A belt pulley drives the wave generator of a flat strain wave reducer in a robot's wrist. The part wanted links the two and keeps the belt's pull off the generator.

All heights are from the back of the reducer's case, outward positive.

- Wave generator: 24 mm bore, end face at −4.5 mm, four M3 threads on a 30 mm circle.
- Two ball bearings, 12 × 21 × 5 mm, at −1.5 to 3.5 mm and at 7.5 to 12.5 mm. Their fixed housing begins at −1.5 mm.
- Pulley: web 5 mm thick, seated at 12.7 mm, with a 10 mm bore and two flats 8 mm apart. It is held by a washer and an M4 screw. The belt's middle runs at 10 mm.
- Torque up to 2 N m, in both directions, at 4,500 rpm.
- 400 a year.

Everything here turns about one line, so the part is turned from C45 bar, with the flats and holes added after.

At the inner end a 24 mm spigot centres it in the wave generator. A 39 mm flange, 2.5 mm thick, bolts to the generator with four countersunk M3. Flat heads are needed, because only 0.5 mm is left between flange and bearing housing.

A 14.5 mm shoulder touches just the inner ring of the first bearing. The 12 mm journal runs through both bearings. The belt's middle falls on the middle of the outer one, so that bearing takes the pull and the generator none. The journal is 0.02 mm smaller than the bearings' bores, so both inner rings are set on it in low-strength retaining compound; left loose, they would creep under the belt's pull and wear it.

The end is 10 mm across with two flats, 7.9 mm apart, which carry the torque without a key. It stops 0.3 mm short of the pulley's outer face, so the washer clamps the pulley and not the shaft. At 2 N m the stress beside the M4 thread is some 20 MPa.

CAD program (build123d, mm):

```python
"""J5 input shaft."""

import math
from collections import namedtuple
from build123d import *

Cut = namedtuple("Cut", "name kind side top floor spots d", defaults=(0,))  # a machined feature: face, pocket, bore, seat, spigot, groove, spot, drill, sink, ream or tap
FlatWave = namedtuple("FlatWave", "body length pilot pilot_h output output_h case_holes case_screw grip output_holes output_screw mouth cover_holes cam_bore cam_holes")


def polar(circle, count, start=0, centre=(0, 0)):
    return [toward(circle / 2, start + k * 360 / count, centre) for k in range(count)]


def toward(length, angle, origin=(0, 0)):
    return origin[0] + length * math.cos(math.radians(angle)), origin[1] + length * math.sin(math.radians(angle))


def oblong(u0, u1, v0, v1, radius=0):
    return [(u0, v0, radius), (u1, v0, radius), (u1, v1, radius), (u0, v1, radius)]


def swung(corners, angle, origin=(0, 0)):
    return [(*toward(c[1], angle + 90, toward(c[0], angle, origin)), *c[2:]) for c in corners]


STOCK = 3  # on cast faces that are machined
LEAD = 0.5  # lead-in chamfer
FIT = 0.03
OVERCUT = 12  # a cut clears all stock this far above its face
GASKET_GAP = 0.8
PITCH = {3: 0.5, 4: 0.7, 5: 0.8, 6: 1, 8: 1.25, 10: 1.5, 12: 1.75, 16: 2, 20: 1.5, 32: 1.5}  # from 20 up: gland threads, EN 60423
CLEAR = {3: 3.4, 4: 4.5, 5: 5.5, 6: 6.6, 8: 9, 10: 11, 12: 13.5, 16: 18}
DRILL_POINT = 140
J5_REDUCER = FlatWave(85, 27, 64, 4, 56, 11, polar(75, 8, 22.5), 4, 18, polar(36, 8), 6, 62, polar(74, 8), 24, polar(30, 4))
SIDE_PAD = -99
SIDE_SLOPE = 22
SIDE_RIM = SIDE_PAD - GASKET_GAP
SIDE_COVER = [(82, 172, 34), (124, 110, 34), (256, 118, 44), (260, 286, 54), (106, 286, 58)]
INPUT_BEARING = (12, 21, 5)
INPUT_BEARINGS = (-1.5, 7.5)
CAM_FACE = -4.5
CAM_FLANGE = -2
INPUT_HUB_TOP = INPUT_BEARINGS[1] + INPUT_BEARING[2]
PULLEY_SEAT, PULLEY_WEB, PULLEY_BORE, PULLEY_FLATS, INPUT_SHOULDER = INPUT_HUB_TOP + 0.2, 5, 10, 8, 14.5


def input_shaft_profile(unit):
    spigot, flange, journal, end = (unit.cam_bore - FIT) / 2, unit.cam_bore / 2 + 7.5, (INPUT_BEARING[0] - 0.02) / 2, PULLEY_SEAT + PULLEY_WEB - 0.3
    return [(0, CAM_FACE - 3), (spigot, CAM_FACE - 3, 0.3), (spigot, CAM_FACE), (flange, CAM_FACE, 0.3), (flange, CAM_FLANGE, 0.3), (INPUT_SHOULDER / 2, CAM_FLANGE), (INPUT_SHOULDER / 2, INPUT_BEARINGS[0]),
            (journal, INPUT_BEARINGS[0]), (journal, PULLEY_SEAT, 0.2), ((PULLEY_BORE - FIT) / 2, PULLEY_SEAT), ((PULLEY_BORE - FIT) / 2, end, 0.3), (0, end)]


def input_shaft_cuts(unit):
    end = input_shaft_profile(unit)[-1][1]
    return [*[Cut("flat", "pocket", "+Z", end, PULLEY_SEAT, swung(oblong((PULLEY_FLATS - 0.1) / 2, 14, -8, 8, 3.5), angle)) for angle in (0, 180)],
            Cut("end screw", "tap", "+Z", end, end - 10, [(0, 0)], 4), Cut("wave generator screws", "sink", "+Z", CAM_FLANGE, CAM_FACE - 1, unit.cam_holes, CLEAR[3])]


SINK_D = 6.8  # ISO 10642 M3


def cover_facet(edge, along, depth):
    """The plane of one sloping wall of the elbow's side cover, at a share of its length and a depth from the rim."""
    (u0, v0, _), (u1, v1, _) = SIDE_COVER[edge - 1], SIDE_COVER[edge]
    run = Vector(u1 - u0, 0, v1 - v0)
    out, slope = Vector(run.Z, 0, -run.X).normalized(), math.radians(SIDE_SLOPE)
    origin = Vector(u0, SIDE_RIM - depth, v0) + run * along - out * (depth + STOCK) * math.tan(slope)
    return Plane(origin, run.normalized(), out * math.cos(slope) - Vector(0, math.sin(slope), 0))


SIDES = {"+X": (Plane((0, 0, 0), (0, 1, 0), (1, 0, 0)), 1, 1), "-X": (Plane((0, 0, 0), (0, 1, 0), (-1, 0, 0)), -1, -1),
         "+Y": (Plane((0, 0, 0), (1, 0, 0), (0, 1, 0)), -1, 1), "-Y": (Plane((0, 0, 0), (1, 0, 0), (0, -1, 0)), 1, -1),
         "+Z": (Plane((0, 0, 0), (1, 0, 0), (0, 0, 1)), 1, 1), "-Z": (Plane((0, 0, 0), (1, 0, 0), (0, 0, -1)), -1, -1),
         "conduit": (cover_facet(1, 0.48, 23), 1, 1), "gland": (cover_facet(0, 0.62, 22), 1, 1)}  # plane, sense of v, sense of the level


def at(side, level, spot=(0, 0)):
    """A place on a side, with z pointing out of it."""
    plane, across, outward = SIDES[side]
    return plane.location * Pos(spot[0], across * spot[1], outward * level)


def outline(corners):
    with BuildSketch() as sketch:
        area = sum(a[0] * b[1] - b[0] * a[1] for a, b in zip(corners, corners[1:] + corners[:1]))
        Polygon(*[c[:2] for c in corners[::1 if area > 0 else -1]], align=None)
        for c in corners:
            if len(c) > 2 and c[2]:
                fillet(sketch.vertices().sort_by_distance((c[0], c[1], 0))[0], c[2])
    return sketch.sketch


def prism(corners, side, start, end, taper=0, edge=0):
    """An outline raised toward a side from one level to another, with draft, and with its far edge rounded."""
    with BuildPart() as block:
        extrude(outline([(c[0], SIDES[side][1] * c[1], *c[2:]) for c in corners]), amount=abs(end - start), taper=taper)
        if edge:
            fillet(block.faces().sort_by(Axis.Z)[-1].edges(), edge)
    return at(side, start) * block.part


def chamfered(profile):
    points = []
    for a, b, c in zip(profile[-1:] + profile, profile, profile[1:] + profile[:1]):
        points += [tuple(b[k] + (p[k] - b[k]) * b[2] / math.dist(p[:2], b[:2]) for k in (0, 1)) for p in (a, c)] if len(b) > 2 else [b]
    return points


def turned(profile, place=Location(), radii=False):
    """A profile revolved about z; the corners' figures are chamfers, or radii."""
    with BuildPart() as piece:
        revolve(Plane.XZ * outline(profile if radii else chamfered(profile)), Axis.Z)
    return piece.part if place == Location() else place * piece.part


def pilot_hole(cut):
    """Diameter and full depth of the hole that is drilled for a cut."""
    depth = abs(cut.top - cut.floor)
    if cut.kind == "tap":
        return round(cut.d - PITCH[cut.d] + 0.01, 1), depth + 2 * PITCH[cut.d]
    return (round(cut.d - 0.2, 1), depth + 1) if cut.kind == "ream" else (cut.d, depth)


def cutters(cut):
    """What a cut takes away."""
    depth, r = abs(cut.top - cut.floor), cut.d / 2
    if cut.kind in ("face", "pocket"):
        return [prism(cut.spots, cut.side, cut.floor, cut.top + SIDES[cut.side][2] * OVERCUT)]
    if cut.kind in ("bore", "spot"):
        profile = [(0, -depth), (r, -depth), (r, OVERCUT), (0, OVERCUT)]
    elif cut.kind == "groove":
        profile = [(0, -depth), (r, -depth), (r, 0), (0, 0)]
    elif cut.kind == "seat":
        profile = [(0, -depth), (r, -depth), (r, -LEAD), (r + LEAD, 0), (r + LEAD, LEAD), (0, LEAD)]
    elif cut.kind == "spigot":
        profile = [(r, -depth), (2 * r, -depth), (2 * r, LEAD), (r - 2 * LEAD, LEAD), (r, -LEAD)]
    else:
        drill, deep = pilot_hole(cut)
        profile = [(0, -deep - (drill <= 25) * drill / 2 / math.tan(math.radians(DRILL_POINT / 2))), (drill / 2, -deep)]
        profile += [(drill / 2, -depth), (r, -depth)] if cut.kind in ("tap", "ream") else []
        profile += [(r, r - SINK_D / 2), (SINK_D / 2 + LEAD, LEAD), (0, LEAD)] if cut.kind == "sink" else [(r, LEAD), (0, LEAD)]
    tool = turned(profile)
    return [at(cut.side, cut.top, spot) * tool for spot in cut.spots]


def machine(cuts):
    """Takes a list of machined features out of the part that is being built."""
    for kinds in (("face", "pocket"), ("bore", "spot", "spigot"), ("seat",), ("groove", "drill", "sink", "ream", "tap")):
        if tools := [tool for cut in cuts if cut.kind in kinds for tool in cutters(cut)]:
            add(tools, mode=Mode.SUBTRACT)


blank = turned(input_shaft_profile(J5_REDUCER))
cuts = input_shaft_cuts(J5_REDUCER)

with BuildPart() as piece:
    add(blank)
    machine(cuts)

result = piece.part
```
